A spring drum on a robot swings between two fixed ears, on one pin from each side. Datum: the ear's outer face; depths run inward along the pin, in mm.
- Ear: 55 mm bore, 29 deep, rim 49 from the axis. An M8 thread crosses it from the rim toward the axis, at depth 15.
- The drum's boss begins at 34. It holds a lip seal for a 55 mm shaft at 33 to 38, and a bronze bush with a 50 mm bore at 38 to 53.
- The drum needs 0.5 mm of side float toward each ear.
- Load: 14 kN across each pin, while the drum swings through about 45°.
- The bush is greased from outside, with the drum in place.
- The pin must come out for service. First the arm is set upright, and two M12 jack screws in the drum's rear take its springs' 16 kN off the pins.
- Two per robot: 3,000 a year.

The bush sets the journal: 14 kN on 50 × 15 mm is about 19 MPa, fit for slow swinging on greased bronze. Bending is slight, so the seal and bore decide the rest.

One ground diameter, 54.98 mm, fills the ear and carries the seal's lip. At depth 37.5 it steps down to the 49.94 mm journal; that shoulder stops 0.5 mm short of the bush and gives the float. The pin is turned from 42CrMo4 bar, and its journal is hardened and ground.

The shoulder's corner has to enter the seal, and a 0.5 mm chamfer is too blunt for that: it leaves the corner 54 mm across, but an unstretched lip is itself about 1 mm smaller than its shaft, and can be folded under. So the corner has a smooth taper over its last 2 mm, down to 53 mm. The full diameter ends at depth 35.5. The lip faces the ear and runs at about 34.4, or 34.9 when the drum floats away, so it never rides on the taper.

A groove 48 mm across, at depth 15, takes the tip of a 25 mm long M8 set screw, which ends flush with the ear's rim and keeps the pin in. The 90 mm head stands on a 76 mm step 4 mm high, so a puller's claws get behind it. A grease way runs from a threaded mouth in the head down the middle, then out through a 3 mm hole in the journal at depth 45.

CAD program (build123d, mm):

```python
"""Pivot pin. z = 0 is the ear's outer face and z runs outward, so depths into the ear are negative."""

from collections import namedtuple
from build123d import *

UP, DOWN, LEFT, RIGHT, FRONT, REAR = (0, 0, 1), (0, 0, -1), (1, 0, 0), (-1, 0, 0), (0, -1, 0), (0, 1, 0)
ACROSS = {UP: LEFT, DOWN: LEFT, LEFT: REAR, RIGHT: FRONT, FRONT: LEFT, REAR: RIGHT}
ORIGIN, CUT = Location(), Mode.SUBTRACT
STANDING = (Align.CENTER, Align.CENTER, Align.MIN)
Holes = namedtuple("Holes", "places d depth kind sink_d sink", defaults=("clear", 0, 0))
Bearing = namedtuple("Bearing", "name bore od width")


def facing(way, x=0, y=0, z=0):
    """A place whose z looks that way."""
    return Plane((x, y, z), x_dir=ACROSS[way], z_dir=way).location


PITCH = {3: 0.5, 4: 0.7, 5: 0.8, 6: 1, 8: 1.25, 10: 1.5, 12: 1.75, 16: 2, 20: 2.5, 24: 3}
TAP_DRILL = {3: 2.5, 4: 3.3, 5: 4.2, 6: 5, 8: 6.8, 10: 8.5, 12: 10.2, 16: 14, 20: 17.5, 24: 21}
DRILL_POINT, TAP_RUN_OUT = 0.3, 2.5  # in diameters and in pitches
EDGE_BREAK = 0.5
PUSH_FIT = 0.02
RUN_PLAY = 0.06
GREASE_NIPPLE_D = 6  # thread, major diameter
PIN_OUTLET = 3


def pin_ports(profile, level):
    """A grease way down from the middle of a pin's head, and out to its journal at that level"""
    journal, head = profile[1][0], profile[-1][1]
    return [Holes([Pos(0, 0, head)], GREASE_NIPPLE_D, head - level + PIN_OUTLET / 2, "port"), Holes([facing(LEFT, journal / 2, 0, level)], PIN_OUTLET, journal / 2 - 1)]


TRUNNION_BUSH = Bearing("ISO 3547", 50, 55, 15)
TRUNNION_SEAL = Bearing("type G", 55, 63, 5)
PIVOT_SEAL_SEAT = 4
EAR_THICK, EAR_D, PIVOT_SEAT = 28, 98, TRUNNION_SEAL.bore
EAR_GAP = 5  # the walls' inner faces stay as cast, and the drum's cast flange and its seals swing between them
PIVOT_BUSH_AT, DRUM_FLOAT = -(1 + EAR_THICK + EAR_GAP + PIVOT_SEAL_SEAT), 0.5  # from a pin's head to its bush, and from there back to its shoulder
PIVOT_TIP, PIVOT_SHOULDER = PIVOT_BUSH_AT - TRUNNION_BUSH.width, PIVOT_BUSH_AT + DRUM_FLOAT
PIVOT_TAPER = (53, 2)  # diameter at the shoulder, and length: it opens the seal's lip as the pin goes in
PIVOT_PIN = [(0, PIVOT_TIP), (TRUNNION_BUSH.bore - RUN_PLAY, PIVOT_TIP), (TRUNNION_BUSH.bore - RUN_PLAY, PIVOT_SHOULDER),
             (PIVOT_TAPER[0], PIVOT_SHOULDER), (PIVOT_SEAT - PUSH_FIT, PIVOT_SHOULDER + PIVOT_TAPER[1]),
             (PIVOT_SEAT - PUSH_FIT, 0), (76, 0), (76, 4), (90, 4), (90, 13), (0, 13)]  # a step under the head takes a puller's claws
PIVOT_PIN_PORTS = pin_ports(PIVOT_PIN, PIVOT_BUSH_AT - 7)
PIVOT_SCREW, PIVOT_SCREW_AT = (8, 25), -15  # a set screw from the ear's rear bears in a groove of each pin
PIVOT_GROOVE = (EAR_D - 2 * PIVOT_SCREW[1], PIVOT_SCREW_AT - 4.2, PIVOT_SCREW_AT + 4.2)


def boss(places, d, height, mode=Mode.ADD):
    with Locations(places):
        Cylinder(d / 2, height, align=STANDING, mode=mode)


def outline_of(points, plane=Plane.XY, inset=0):
    area = sum(a[0] * b[1] - a[1] * b[0] for a, b in zip(points, points[1:] + points[:1]))
    with BuildSketch(plane) as sketch:
        Polygon(*(points if area > 0 else points[::-1]), align=None)
        if inset:
            offset(amount=-inset, kind=Kind.INTERSECTION)
    return sketch.sketch


def turn(profile, place=ORIGIN, mode=Mode.ADD):
    plane = Plane(place)
    section = outline_of([(d / 2, z) for d, z in profile], Plane(place * Rot(90, 0, 0)))
    revolve(section, axis=Axis(plane.origin, plane.z_dir), mode=mode)


def ring(bore, od, z0, z1):
    return [(bore, z0), (od, z0), (od, z1), (bore, z1)]


def chamfered(profile, size=EDGE_BREAK):
    """A turned profile with its square outside corners broken."""
    points = []
    for a, b, c in zip(profile[-1:] + profile, profile, profile[1:] + profile[:1]):
        into, out = Vector((b[0] - a[0]) / 2, b[1] - a[1]), Vector((c[0] - b[0]) / 2, c[1] - b[1])
        if b[0] and abs(into.dot(out)) < 1e-6 and into.cross(out).Z > 0 and min(into.length, out.length) > 2 * size:
            points += [(b[0] + 2 * v.X, b[1] + v.Y) for v in (into.normalized() * -size, out.normalized() * size)]
        else:
            points.append(b)
    return points


def hole_sizes(h):
    """The drill's diameter and depth, and the depth that is tapped or reamed."""
    if h.kind == "tap":
        return TAP_DRILL[h.d], h.depth + TAP_RUN_OUT * PITCH[h.d], h.depth
    if h.kind == "tap through":
        return TAP_DRILL[h.d], h.depth, h.depth
    if h.kind == "port":  # a grease way, tapped at its mouth
        return TAP_DRILL[h.d], h.depth, 12
    if h.kind == "ream":
        return (round(h.d) - 0.2, h.depth + 0.5, h.depth) if h.d <= 13 else (round(h.d) - 0.5, h.depth, h.depth)
    return h.d, h.depth, 0


def drill(holes):
    for h in holes:
        d, depth, finished = hole_sizes(h)
        point = DRILL_POINT * d if h.kind in ("tap", "ream", "port") else 0
        with BuildPart(mode=Mode.PRIVATE) as tool:
            turn([(0, -depth - point), (d, -depth), (d, 0), (0, 0)])
            if finished:
                boss(facing(DOWN), h.d, finished)
            if h.sink:
                boss(facing(DOWN), h.sink_d, h.sink)
            if h.kind == "countersunk":
                turn([(0, -h.sink_d / 2), (h.sink_d, 0), (0, 0)])
        with Locations(h.places):
            add(tool.part, mode=CUT)


with BuildPart() as pin:
    turn(chamfered(PIVOT_PIN))
    turn(ring(PIVOT_GROOVE[0], EAR_D, *PIVOT_GROOVE[1:]), mode=CUT)
    drill(PIVOT_PIN_PORTS)

result = pin.part
```
